A robot's wrist is filled with oil, and its drive comes in through a 25 mm shaft at the rear; this ring closes the housing round that shaft and keeps the shaft's bearing from moving back. The housing's rear face has a 47 H7 bore and four M4 threads on a 57 mm circle, the 47 mm bearing's rear side lies 4 mm below the face with a shim of 41 x 47 x 1 mm on its outer ring, and a 25 x 37 x 7 lip seal has to be held. Gears and a preload spring push the bearing rearward with up to about 470 N, the next turning part, 29.4 mm across, begins 11 mm behind the face, the machined face is 69 mm across, and 1,200 are wanted a year.

Everything about this piece is round except four screw holes, and the load is small, under 120 N a screw. So it is turned from 6061-T6 bar, and the holes are drilled after.

A spigot of 46.96 mm centres it in the bearing's bore, which keeps the seal true to the shaft. The spigot is 3 mm long: with the 1 mm shim it just fills the 4 mm down to the bearing, so the thrust goes straight into the cover, and the shim's thickness takes up the tolerances.

The flange is 66 mm across and 8 mm thick, which leaves 3 mm to the turning part behind. The screws' heads are 4 mm high and reach 1 mm past its front end, but they lie outside a 50 mm circle, well clear of its 29.4 mm. The seal goes in from the inside, into a 37 mm seat, against a 2 mm lip with a 29 mm opening. Oil pressure then can't push it out. The spigot is a sliding fit and lets oil through to the flange, so the flange goes onto the housing's face with a film of liquid sealant.

The part in CadQuery (millimetres):

```python
"""Seal cover. z points rearward along the shaft, and the housing's rear face lies at z = 124."""

import cadquery as cq

LEAD = 0.6  # lead-in of every seat and spigot
SLIP = 0.04
CLEARANCE = {3: 3.4, 4: 4.5, 5: 5.5, 6: 6.6, 8: 9, 10: 11, 12: 13.5}
INPUT_BEARING = (25, 47, 12)
INPUT_SEAL = (25, 37, 7)
SHIM = 1
SHIMS = {"Wrist shim": (41, 47, SHIM)}
INPUT_BEARING_X = 108
SEAL_COVER_X = 124
SEAL_COVER_T = 8
SEAL_COVER_D = 66
SEAL_COVER_PCD = 57
INPUT_CLIP_X = INPUT_BEARING_X + INPUT_BEARING[2]
COVER_SEAL_X = SEAL_COVER_X + SEAL_COVER_T - 2

front = INPUT_CLIP_X + SHIM
rear = SEAL_COVER_X + SEAL_COVER_T
recess = COVER_SEAL_X - INPUT_SEAL[2] - 1
recess_lead = 0.4 * (recess - front)

spigot_r = (INPUT_BEARING[1] - SLIP) / 2
cover_r = SEAL_COVER_D / 2
recess_r = SHIMS["Wrist shim"][0] / 2
seal_r = INPUT_SEAL[1] / 2
bore_r = 29 / 2

# The half section (r, z), with its outer corners chamfered
SEAL_COVER_SECTION = [
    (spigot_r - LEAD, front),
    (spigot_r, front + LEAD),
    (spigot_r, SEAL_COVER_X),
    (cover_r - LEAD, SEAL_COVER_X),
    (cover_r, SEAL_COVER_X + LEAD),
    (cover_r, rear - LEAD),
    (cover_r - LEAD, rear),
    (bore_r + LEAD, rear),
    (bore_r, rear - LEAD),
    (bore_r, COVER_SEAL_X + LEAD),
    (bore_r + LEAD, COVER_SEAL_X),
    (seal_r, COVER_SEAL_X),
    (seal_r, recess + LEAD),
    (seal_r + LEAD, recess),
    (recess_r, recess),
    (recess_r, front + recess_lead),
    (recess_r + recess_lead, front),
]

result = (
    cq.Workplane("XZ")
    .polyline(SEAL_COVER_SECTION)
    .close()
    .revolve(360, (0, 0, 0), (0, 1, 0))
    # screws
    .faces(">Z")
    .workplane(origin=(0, 0, 0))
    .polarArray(SEAL_COVER_PCD / 2, 45, 360, 4)
    .hole(CLEARANCE[4])
)
```
